This moving plate of a linear axis, 200 a year, carries 15 kg of tooling and up to 1,960 N pressed squarely into it, and rides on two guide blocks, 44 wide, 84 apart, each with M5 threads at 36 x 32, whose faces stand 29 mm ahead of the beam. From the point midway between those faces, tools need M8 threads with 12 mm seats at ±15 and ±45 across, ±15 up, and at ±70, ±40, plus M5 and M6 threads with 9 mm seats on a 15 mm grid. A belt arm 73.8 wide, pulling up to 1,150 N, sits 46 up on two M5 screws (±30 across, 4 ahead) and two 5 mm dowels (±22, 17 behind); the ends carry M6 buffers 33 up and 16 mm strike pads 33 down, both 10 behind, and the left end a 6 x 3 switch magnet 48 down, 12 behind; end stops limit the length to 170. A cable chain's bracket needs two M6 threads with 9 mm seats in the top edge (±45 across, 4 ahead), and switch flags need two M4 threads in each end (±48 up, 20 behind).

I mill the carriage from 6061-T6 as a U, 160 x 106 x 40, that wraps the guide blocks. The 13 mm plate in front of them gives the inner M8 threads 10 mm of engagement below their seats. The deep sides stiffen it, take the longer corner threads, and leave room at the ends for buffers and pads. They stop 2 mm short of the beam.

With 1,960 N midway between the blocks, the plate alone bends at under 20 MPa.

The channel's upper wall is the datum edge for both blocks, and the lower wall stands 0.3 mm clear. Low-head M5 screws hold the blocks, sunk 3.2 mm because their counterbores cut into four of the M8 seats. That costs those seats part of their rim.

The top edge is notched 7 mm deep for the arm, with pressed dowels to carry the belt's pull.

The part in build123d (millimetres):

```python
"""Carriage.

The origin is the middle of the tool face, 13 mm ahead of the brief's point midway between the block faces.
x runs across, y to the rear, z up.
"""

import math
from typing import NamedTuple
from build123d import *

LEFT = (-1, 0, 0)
RIGHT = (1, 0, 0)
FRONT = (0, -1, 0)
REAR = (0, 1, 0)
UP = (0, 0, 1)
BOTH = (-1, 1)
LEAD = 0.3  # lead-in at the mouths of holes
EDGE = 0.5  # chamfer of outer edges
DOWEL_GRIP = 0.02
PITCH = {3: 0.5, 4: 0.7, 5: 0.8, 6: 1, 8: 1.25}  # ISO 261 coarse threads


class Drilling(NamedTuple):
    """A set of equal holes. Depths count from the mouths, which look toward `way`."""
    name: str
    way: tuple
    mouths: list
    d: float
    depth: float
    pitch: float = 0  # tapped
    through: bool = False
    reamed: bool = False
    seat: tuple = ()  # counterbore: diameter, depth
    centring: bool = False  # the counterbore is an H7 seat
    lead: float = LEAD
    point: float = 0  # angle of the drill's point, where it comes near another face

    @property
    def drill_d(self):
        return round(self.d - (self.pitch or 0.2 * self.reamed), 1)

    @property
    def drill_depth(self):
        return self.depth + (0 if self.through else 1.6 * self.pitch or 0.6 * self.reamed)


def rectangle(u0, u1, v0, v1, r=0):
    return [(u0, v0, r), (u1, v0, r), (u1, v1, r), (u0, v1, r)]


SWITCH_Y = -17
RAIL_SEAT = 1  # the guide rail is sunk this deep in the beam's face
BLOCK_W, BLOCK_H, BLOCK_SPACING, BLOCK_PATTERN = 44, 30, 84, (36, 32)
BLOCK_SCREWS = [(i * BLOCK_PATTERN[0] / 2, k * BLOCK_PATTERN[1] / 2) for i in BOTH for k in BOTH]
CARRIAGE_L, CARRIAGE_H, CARRIAGE_T, PLATE_T = 160, 106, 40, 13
CARRIAGE_OUTLINE = rectangle(-CARRIAGE_L / 2, CARRIAGE_L / 2, -CARRIAGE_H / 2, CARRIAGE_H / 2, 1)
FACE_Y = RAIL_SEAT - BLOCK_H - PLATE_T
BLOCK_ROOM = 0.3  # below the blocks; the channel's upper wall is their datum edge
LOW_HEAD = (8.5, 3.5, 3)  # DIN 7984 M5: diameter, height, key
ARM_W = 74
ARM_T = 7
TOP_HOLE_Y = 9
ARM_SCREWS = [(side * 30, TOP_HOLE_Y) for side in BOTH]
ARM_DOWELS, ARM_DOWEL_SINK = [(side * 22, 30) for side in BOTH], 8
BUFFER_Y = -19
BUFFER_OFF = 33
PAD_D, PAD_PROUD = 16, 0.5
PAD_T = 5
LARGE_SEAT, SMALL_SEAT, GRID = (12, 3), (9, 2.5), 15  # H7 seats for centring sleeves
BLOCK_CBORE = (9, LARGE_SEAT[1] + LOW_HEAD[1] + 0.2)  # the heads lie below the floors of the seats that they cut into
CORNER_X, CORNER_Z, FLAG_Y, FLAG_Z = 70, 40, 33, 48
MAGNET_SEAT = (6.1, 3.2)
MAGNET_AT = (-CARRIAGE_L / 2, SWITCH_Y - FACE_Y, -FLAG_Z)
CARRIAGE_SCREWS = [(side * BLOCK_SPACING / 2 + x, z) for side in BOTH for x, z in BLOCK_SCREWS]
ARM_SEAT_Z = CARRIAGE_H / 2 - ARM_T


def tool_grid(columns, row):
    return [(column * GRID, 0, side * row * GRID) for side in BOTH for column in columns[::side]]


CARRIAGE_HOLES = [
    Drilling("inner M8 tool holes", FRONT, tool_grid((-3, -1, 1, 3), 1), 8, PLATE_T, PITCH[8], through=True, seat=LARGE_SEAT, centring=True),
    Drilling("corner M8 tool holes", FRONT, [(i * CORNER_X, 0, k * CORNER_Z) for i in BOTH for k in BOTH], 8, 15, PITCH[8], seat=LARGE_SEAT, centring=True, point=140),
    Drilling("inner M6 tool holes", FRONT, tool_grid((0,), 1), 6, PLATE_T, PITCH[6], through=True, seat=SMALL_SEAT, centring=True),
    Drilling("outer M6 tool holes", FRONT, tool_grid((-2, 2), 2), 6, 14, PITCH[6], seat=SMALL_SEAT, centring=True),
    Drilling("M5 tool holes", FRONT, tool_grid((-3, -1, 1, 3), 2), 5, 13, PITCH[5], seat=SMALL_SEAT, centring=True),
    Drilling("block screws", FRONT, [(x, 0, z) for x, z in CARRIAGE_SCREWS], 5.5, PLATE_T, through=True, seat=BLOCK_CBORE),
    Drilling("arm screws", UP, [(x, y, ARM_SEAT_Z) for x, y in ARM_SCREWS], 5, 10, PITCH[5]),
    Drilling("arm dowels", UP, [(x, y, ARM_SEAT_Z) for x, y in ARM_DOWELS], 5 - DOWEL_GRIP, ARM_DOWEL_SINK, reamed=True),
    Drilling("chain bracket holes", UP, [(side * 3 * GRID, TOP_HOLE_Y, CARRIAGE_H / 2) for side in BOTH], 6, 13, PITCH[6], seat=SMALL_SEAT, centring=True),
    Drilling("magnet seat", LEFT, [MAGNET_AT], *MAGNET_SEAT),
    *[hole for way in (LEFT, RIGHT) for x in [way[0] * CARRIAGE_L / 2] for hole in (
        Drilling("buffer stud", way, [(x, BUFFER_Y - FACE_Y, BUFFER_OFF)], 6, 12, PITCH[6]),
        Drilling("switch flag holes", way, [(x, FLAG_Y, side * FLAG_Z) for side in BOTH], 4, 8, PITCH[4]))]]
HANGING = (Align.CENTER, Align.CENTER, Align.MAX)


def outline(corners, plane=Plane.XY):
    """A sketch on the plane, with each corner rounded by its radius."""
    with BuildSketch(plane) as sketch:
        Polygon(*[(u, v) for u, v, _ in corners], align=None)
        for radius in {r for _, _, r in corners if r}:
            fillet([sketch.vertices().sort_by_distance((u, v, 0))[0] for u, v, r in corners if r == radius], radius)
    return sketch.sketch


def facing(point, way, along=None):
    """The place at point whose z looks toward way."""
    return Plane(point, x_dir=along or (REAR if way[0] else RIGHT), z_dir=way).location


def bore(d, depth, lead):
    """Cuts a flat-bottomed bore with a chamfered mouth at the current locations."""
    Cylinder(d / 2, depth, align=HANGING, mode=Mode.SUBTRACT)
    if lead:
        Cone(d / 2, d / 2 + lead, lead, align=HANGING, mode=Mode.SUBTRACT)


def drill(drillings):
    """Cuts sets of holes into the part that is being built."""
    for hole in drillings:
        with Locations(*[facing(mouth, hole.way) for mouth in hole.mouths]):
            bore(*(hole.seat or (hole.d, hole.depth)), hole.lead)
            if hole.seat:
                Hole(hole.d / 2, hole.depth)
            if hole.drill_depth > hole.depth:
                Hole(hole.drill_d / 2, hole.drill_depth)
            if hole.point:
                with Locations((0, 0, -hole.drill_depth)):
                    Cone(0, hole.drill_d / 2, hole.drill_d / 2 / math.tan(math.radians(hole.point / 2)), align=HANGING, mode=Mode.SUBTRACT)


with BuildPart() as carriage:
    extrude(outline(CARRIAGE_OUTLINE, Plane.XZ), CARRIAGE_T, REAR)
    chamfer(carriage.faces().filter_by(Axis.Y).edges(), EDGE)
    extrude(outline(rectangle(PLATE_T, CARRIAGE_T, -BLOCK_W / 2 - BLOCK_ROOM, BLOCK_W / 2), Plane.YZ), CARRIAGE_L / 2, both=True, mode=Mode.SUBTRACT)
    extrude(outline(rectangle(-ARM_W / 2, ARM_W / 2, ARM_SEAT_Z, CARRIAGE_H / 2), Plane.XZ), CARRIAGE_T, REAR, mode=Mode.SUBTRACT)
    with Locations(*[facing((way[0] * CARRIAGE_L / 2, BUFFER_Y - FACE_Y, -BUFFER_OFF), way) for way in (LEFT, RIGHT)]):
        bore(PAD_D, PAD_T - PAD_PROUD, LEAD)
    drill(CARRIAGE_HOLES)

result = carriage.part
```
